Design the folding tail fin of a tube-launched drone, four to an aircraft and 400 a year, with at least 22 cm² beyond its holder and no more than 170 mm from its 3 mm hinge pin. With the pin as datum, the holder ends 6 mm outward and its floor lies 6 mm inward; the open fin rests on a 6 mm pad centred 11 mm ahead, its top 4.5 mm inward, and is held by a round-nosed 3 mm plunger at pin height that stands out 2.5 mm from the holder's front wall, to 12.5 mm ahead, gives way by up to 2.3 mm with 1 to 2 N and must let go, both ways, at no more than about 0.1 N m. A spring leg of 0.9 mm wire enters the fin 1.8 mm behind and 5.55 mm outward of the pin, and the fin folds 90° aft until it lies on the floor.

Everything this fin does can be put into its outline, so it is a flat plate: 1.5 mm of 7075 aluminium, laser-cut, with the pin's hole reamed. It is 18 mm wide and reaches 154 mm from the pin, narrowing to 8 mm over the last 34. That leaves about 25 cm² outside the holder.

The inner end is a small cam. A flat edge 4.5 mm below the pin lies on the pad when the fin is open. Ahead of it a toe sits under the plunger, with a ramp at 35° to the fin's length, on which the round nose rides. The ramp lets the toe push the plunger back, where a square step would lock. Behind the flat, an 8 mm radius rounds the heel, so that it clears the floor as the fin swings and the trailing edge lands flat, 6 mm from the pin. A 1.4 mm hole takes the spring's leg.

The model, in FreeCAD:

```python
"""Fin."""

import FreeCAD as App
import Part
from FreeCAD import Vector
from math import atan2, cos, radians, sin

FIN_R = 30
FIN_TIP_R = 184
FIN_T, FIN_CHORD, FIN_HEEL, FIN_TAPER, FIN_TIP_W = 1.5, 18, 6, 34, 8
CHANNEL_Y = -15
FIN_PAD_TOP = -4.5
HEEL_R = 8
TOE_Y, TOE_LAND, TOE_RAMP_Y, TOE_PRESSURE_ANGLE = -13.8, 0.6, -11.8, 35
LOCK_PIN_D = 3
LOCK_OUT = 2.5
FIN_PIN_D = 3
FIN_COIL_R = 5.55
FIN_LEG_BEND = 1.8
FIN_LEG_HOLE = 1.4
FIN_LEG_PLACE = (FIN_LEG_BEND + 0.2, FIN_COIL_R)


def toe_ramp(x):
    """The point at x of the ramp that touches the round nose of the lock's pin."""
    r, angle = LOCK_PIN_D / 2, radians(TOE_PRESSURE_ANGLE)
    return x, ((x - (CHANNEL_Y + LOCK_OUT - r)) * cos(angle) - r) / sin(angle)


def fin_outline():
    """x aft and y outward from the pin. The flat edge behind the toe lies on the pad when the fin is open, and the toe under the lock's pin."""
    lead, tip = FIN_HEEL - FIN_CHORD, FIN_TIP_R - FIN_R
    middle = FIN_HEEL - FIN_CHORD / 2

    # each side leaves its straight edge tangentially and curves in to the tip
    inset = (FIN_CHORD - FIN_TIP_W) / 2
    taper_r = (inset**2 + FIN_TAPER**2) / (2 * inset)
    half = atan2(inset, FIN_TAPER)
    mid_in, mid_y = taper_r * (1 - cos(half)), tip - FIN_TAPER + taper_r * sin(half)

    lead_start = Vector(lead, tip - FIN_TAPER, 0)
    heel_start = Vector(FIN_HEEL - HEEL_R, FIN_PAD_TOP, 0)
    heel_mid = Vector(FIN_HEEL - HEEL_R + HEEL_R * cos(radians(45)), FIN_PAD_TOP + HEEL_R - HEEL_R * sin(radians(45)), 0)
    heel_end = Vector(FIN_HEEL, FIN_PAD_TOP + HEEL_R, 0)
    trail_end = Vector(FIN_HEEL, tip - FIN_TAPER, 0)
    tip_aft = Vector(middle + FIN_TIP_W / 2, tip, 0)
    tip_lead = Vector(middle - FIN_TIP_W / 2, tip, 0)

    toe = Part.makePolygon([
        lead_start,
        Vector(*toe_ramp(lead), 0),
        Vector(*toe_ramp(TOE_Y), 0),
        Vector(TOE_Y, toe_ramp(TOE_Y)[1] - TOE_LAND, 0),
        Vector(TOE_RAMP_Y, FIN_PAD_TOP, 0),
        heel_start,
    ])
    return Part.Face(Part.Wire(toe.Edges + [
        Part.Arc(heel_start, heel_mid, heel_end).toShape(),
        Part.LineSegment(heel_end, trail_end).toShape(),
        Part.Arc(trail_end, Vector(FIN_HEEL - mid_in, mid_y, 0), tip_aft).toShape(),
        Part.LineSegment(tip_aft, tip_lead).toShape(),
        Part.Arc(tip_lead, Vector(lead + mid_in, mid_y, 0), lead_start).toShape(),
    ]))


def make_fin():
    fin = fin_outline().extrude(Vector(0, 0, FIN_T))
    tip = FIN_TIP_R - FIN_R
    corners = [e for e in fin.Edges if e.BoundBox.ZLength > FIN_T / 2 and abs(e.CenterOfMass.y - tip) < 0.001]
    fin = fin.makeFillet(3, corners)
    pin_hole = Part.makeCylinder(FIN_PIN_D / 2, FIN_T + 2, Vector(0, 0, -1))
    leg_hole = Part.makeCylinder(FIN_LEG_HOLE / 2, FIN_T + 2, Vector(*FIN_LEG_PLACE, -1))
    return fin.cut(pin_hole).cut(leg_hole)


result = make_fin()
Part.show(result)
```
